With this part a fitter sets the gap of one air bearing, from outside the wall that holds it.

Heights are from the guide face:
- The bearing's hardened seat has a 90° cone, 7 mm wide at 18 mm and narrowing downward to a 3 mm hole. On sprung bearings it lies up to 2.2 mm higher.
- The wall, cast or milled aluminium, is threaded M12 × 1 and ends at 42 mm, where a 6 mm high locknut bears.
- Two of the bearings are thinner: there the cone's mouth lies at 14 mm and the wall ends at 37 mm.
- The bearing must tilt freely on this part, to take its angle from the guide face.
- Peak thrust is 1.5 kN.
- It must be held against turning while the nut is tightened.

The machine needs 20, so 2400 a year.

The seat's cone leaves a band between 3 and 7 mm diameter. A ball of 3 mm radius touches it at 4.2 mm, inside both edges. Behind the ball the tip widens at 30° to the axis, steeper than the seat's 45°, so the bearing can tilt before metal meets metal.

The M12 × 1 thread begins 7.4 mm behind the tip. Its 1 mm pitch lets a fitter set 28 µm with a turn of 10°.

At 36 mm long, the stud ends almost 4 mm above the locknut on an unsprung bearing. A 5 mm hexagon socket in that end lets a key hold it while a spanner turns the nut.

It is turned from C45. The tip is hardened and ground because the small contact would flatten soft steel, and the stud is blackened.

The part in CadQuery (millimetres):

```python
"""Ball stud. z = 0 is the ball's tip, and z points away from the guide face.
The tip stands 15.8 above that face on an unsprung bearing, and 11.8 on the two thinner ones."""

import math
import cadquery as cq

TIP_R = 3
STUD_L = {"Ball stud": 36, "Short ball stud": 24}


def rod(d, z0, z1):
    """Cylinder from z0 to z1."""
    return cq.Workplane("XY", origin=(0, 0, z0)).circle(d / 2).extrude(z1 - z0)


def hexagon(flats, z0, z1):
    corners = flats / math.cos(math.pi / 6)
    return cq.Workplane("XY", origin=(0, 0, z0)).polygon(6, corners).extrude(z1 - z0)


TIP_CONE, SOCKET_FLATS, SOCKET_DEPTH = math.radians(30), 5, 5
TIP_EDGE = TIP_R * math.cos(TIP_CONE), TIP_R * (1 - math.sin(TIP_CONE))
STUD_NECK = TIP_EDGE[1] + (6 - TIP_EDGE[0]) / math.tan(TIP_CONE)
BALL_TIP = (TIP_R, TIP_EDGE, STUD_NECK)


def stud(length, radius, edge, neck):
    """M12 x 1, with a hexagon socket and a hardened tip: a sphere of that radius as far as edge, and a cone to the neck."""
    half = math.asin(edge[0] / radius) / 2
    middle = radius * math.sin(half), radius * (1 - math.cos(half))
    return (
        cq.Workplane("XZ")
        .moveTo(0, 0)
        .threePointArc(middle, edge)
        .lineTo(6, neck)
        .lineTo(6, length - 0.8)
        .lineTo(5.2, length)
        .lineTo(0, length)
        .close()
        .revolve(360, (0, 0, 0), (0, 1, 0))
        .cut(rod(SOCKET_FLATS + 0.1, length - SOCKET_DEPTH - 2, length))
        .cut(hexagon(SOCKET_FLATS, length - SOCKET_DEPTH, length))
    )


length = STUD_L["Ball stud"]

result = stud(length, *BALL_TIP)
```
